Two panel plugs inside a motor's connection box each need a holder that keeps them upright on a flat pad.

- Plug: body 20 x 20 mm, latches into a 2 mm panel from the front, axis parallel to the pad and 18.5 mm above it. It arrives with its leads fitted.
- Pad: two M4 threads in line under the plug's axis, 10.5 and 18.5 mm behind the panel's front face.
- Push when the harness half is mated: 80 N along the plug's axis.
- Room: 14.5 mm to either side of the plug's axis, 38 mm above the pad, 25 mm behind the panel's front.
- Dry, warm air.
- 6,000 a year, two per motor.

The plug's latch sets the panel at 2 mm, so the whole bracket is one angle of 2 mm S355. It is blanked and pierced in a die, bent once and zinc-plated.

The opening is 20.4 mm square. An 8 mm gap leads into it from the top edge, so the leads of a finished plug drop in sideways and nothing has to be threaded or crimped in place.

The gap leaves two free arms, each 3.8 mm wide. At the foot of the opening, 80 N acts with a lever of 10.2 mm: 816 N mm on two arms gives about 160 MPa, under half of the yield strength.

The bracket is 28 mm wide and 32.5 mm high. Its foot runs back under the plug to both screws, which go in before the plug does.

The model, in build123d:

```python
"""Plug bracket.

z = 0 lies on the pad. y = 0 lies in the panel's back face, 2 mm behind its front, and the foot runs toward +y.
"""

from build123d import *

CLEAR = {4: 4.5, 5: 5.5, 6: 6.6}  # clearance holes, ISO 273
BRACKET_SCREWS = (8.5, 16.5)
BRACKET_W, BRACKET_FOOT, BRACKET_H, BRACKET_T, BRACKET_R, SOCKET_HEIGHT = 28, 22, 32.5, 2, 3, 18.5
BRACKET_GAP = 8  # lets in the leads of a loaded plug
SOCKET_W = 20
SOCKET_PLAY = 0.4

t, cut = BRACKET_T, SOCKET_W + SOCKET_PLAY
with BuildPart() as bracket:
    with BuildSketch(Plane.YZ):
        with BuildLine():
            FilletPolyline((BRACKET_FOOT, 0), (-t, 0), (-t, BRACKET_H), (0, BRACKET_H), (0, t), (BRACKET_FOOT, t), radius=[0, 2 * t, 0, 0, t, 0], close=True)
        make_face()
    extrude(amount=BRACKET_W / 2, both=True)
    fillet(bracket.edges().filter_by(Axis.Z).group_by(Axis.Y)[-1] + bracket.edges().filter_by(Axis.Y).group_by(Axis.Z)[-1], BRACKET_R)
    with BuildSketch(Plane.XZ):
        with Locations((0, SOCKET_HEIGHT)):
            RectangleRounded(cut, cut, t / 2)
            Rectangle(BRACKET_GAP, BRACKET_H, align=(Align.CENTER, Align.MIN))
    extrude(amount=t, mode=Mode.SUBTRACT)
    fillet(bracket.edges().filter_by(Axis.Y).filter_by_position(Axis.X, -BRACKET_GAP, BRACKET_GAP), t / 2)
    with Locations(*[(0, y, t) for y in BRACKET_SCREWS]):
        Hole(CLEAR[4] / 2, t)

result = bracket.part
```
